The rotor shaft of a toy aircraft carries this wheel at its lower end. It drives the propeller and also passes the lift on to a bearing. Heights are from the shaft's lower end.

- Shaft: 3.0 mm, knurled over the lowest 4 mm, 2.98 mm above.
- Pinion: nylon, 11 teeth, module 0.3, 20°, profile shift +0.3, thinned by 0.04 mm, 12.0 mm away; teeth between −0.1 and 2.6. The reduction must be at least 6 : 1.
- Above: a washer 4.2 mm across, which the wheel pushes up at 4.5.
- Room: 22.6 mm across, from −0.5 to 2.3; higher up only a bore of 6.0 mm.
- Peak torque 7.8 mN m, lift 0.53 N, 5,950 rpm, no lubrication.
- Every gram costs flight time.
- Four per craft, 160,000 a year.

With 12 mm between centres and 11 teeth on the pinion, the wheel has 2 x 12 / 0.3 − 11 = 69 teeth and reduces 6.27 : 1. A shift of −0.3 balances the pinion's. It measures 21.1 mm over its tips, which leaves 0.7 mm all round.

Acetal slides dry on nylon and moulds accurately. The tooth force is 7.8 / 10.35 = 0.75 N, so a face of 1.5 mm is enough.

To save weight the web is 0.9 mm thick and has six holes of 4.2 mm. The rim keeps the full 1.5 mm behind the teeth.

The hub is about 5 mm across and rises to 4.5 mm through the narrow bore, so it grips the whole knurl with a 2.95 mm hole. Its top tapers to 4.2 mm, the washer's size, and pushes the lift straight into it.

Three gates in a ring under the web fill the mould evenly and keep the wheel round.

The part in build123d (millimetres):

```python
"""Main gear."""

import math
from build123d import *

DRAFT = 0.7  # degrees, for a post that is given no other
MODULE = 0.3
GEAR_TEETH = 69
SHIFT = 0.3
BACKLASH = 0.04
PRESSURE = 20
DEDENDUM = 1.4
GEAR_Z, GEAR_FACE, GEAR_WEB, GEAR_RIM_R, GEAR_HUB_D, GEAR_BORE, GEAR_HOLES, GEAR_HOLE_D = 28, 1.5, 0.9, 8.9, 5, 2.95, 6, 4.2
INNER_RING_D = 4.2
LOWER_BEARING_Z = 33
WASHER_T, END_FLOAT = 0.2, 0.3
GEAR_TOP = LOWER_BEARING_Z - WASHER_T - END_FLOAT


def turned(*profile):
    """A round body about z from corners (radius, z) or (radius, z, edge radius)."""
    with BuildPart() as body:
        with BuildSketch(Plane.XZ) as section:
            with BuildLine():
                Polyline(*[p[:2] for p in profile], close=True)
            make_face()
            for r, z, edge in (p for p in profile if len(p) > 2):
                fillet(section.vertices().sort_by_distance((r, z, 0))[0], edge)
        revolve(axis=Axis.Z)
    return body.part


def post(d, z0, z1, draft=DRAFT):
    """A drafted round post, d across at z0, that grows toward z1."""
    return turned((0, z0), (d / 2, z0), (d / 2 + abs(z1 - z0) * math.tan(math.radians(draft)), z1), (0, z1))


def polar(r, degrees):
    return r * math.cos(math.radians(degrees)), r * math.sin(math.radians(degrees))


def toothed(teeth, shift):
    """Involute outline with a tooth on +x."""
    pitch_r, alpha = MODULE * teeth / 2, math.radians(PRESSURE)
    base_r, tip_r, root_r = pitch_r * math.cos(alpha), pitch_r + MODULE * (1 + shift), pitch_r - MODULE * (DEDENDUM - shift)
    involute = lambda a: math.tan(a) - a
    at_pitch = (math.pi * MODULE / 2 + 2 * shift * MODULE * math.tan(alpha) - BACKLASH) / (2 * pitch_r)
    half = lambda r: math.degrees(at_pitch + involute(alpha) - involute(math.acos(min(base_r / r, 1))))
    start_r = max(base_r, root_r - 0.05)
    flank = [polar(r, half(r)) for r in (start_r, (start_r + tip_r) / 2, tip_r)]
    with BuildSketch() as tooth:
        with BuildLine():
            ThreePointArc(*flank)
            Polyline((root_r - 0.2, 0), polar(root_r - 0.1, half(start_r)), flank[0])
            Line(flank[-1], (flank[-1][0], 0))
            mirror(about=Plane.XZ)
        make_face()
    with BuildSketch() as outline:
        Circle(root_r)
        with PolarLocations(0, teeth):
            add(tooth.sketch)
    return outline.sketch


top, hub_r = GEAR_TOP - GEAR_Z, GEAR_HUB_D / 2
with BuildPart() as gear:
    with BuildSketch():
        add(toothed(GEAR_TEETH, -SHIFT))
    extrude(amount=GEAR_FACE)
    add(post(2 * GEAR_RIM_R, GEAR_WEB, GEAR_FACE, 5), mode=Mode.SUBTRACT)
    add(turned((0, 0), (hub_r + 0.08, 0), (hub_r, top - 0.5), (INNER_RING_D / 2, top), (0, top)))
    with PolarLocations((GEAR_RIM_R + hub_r) / 2, GEAR_HOLES):
        Hole(GEAR_HOLE_D / 2)
    add(turned((0, 0), (GEAR_BORE / 2, 0), (GEAR_BORE / 2, top - 0.2), (GEAR_BORE / 2 + 0.15, top), (0, top)), mode=Mode.SUBTRACT)

result = gear.part
```
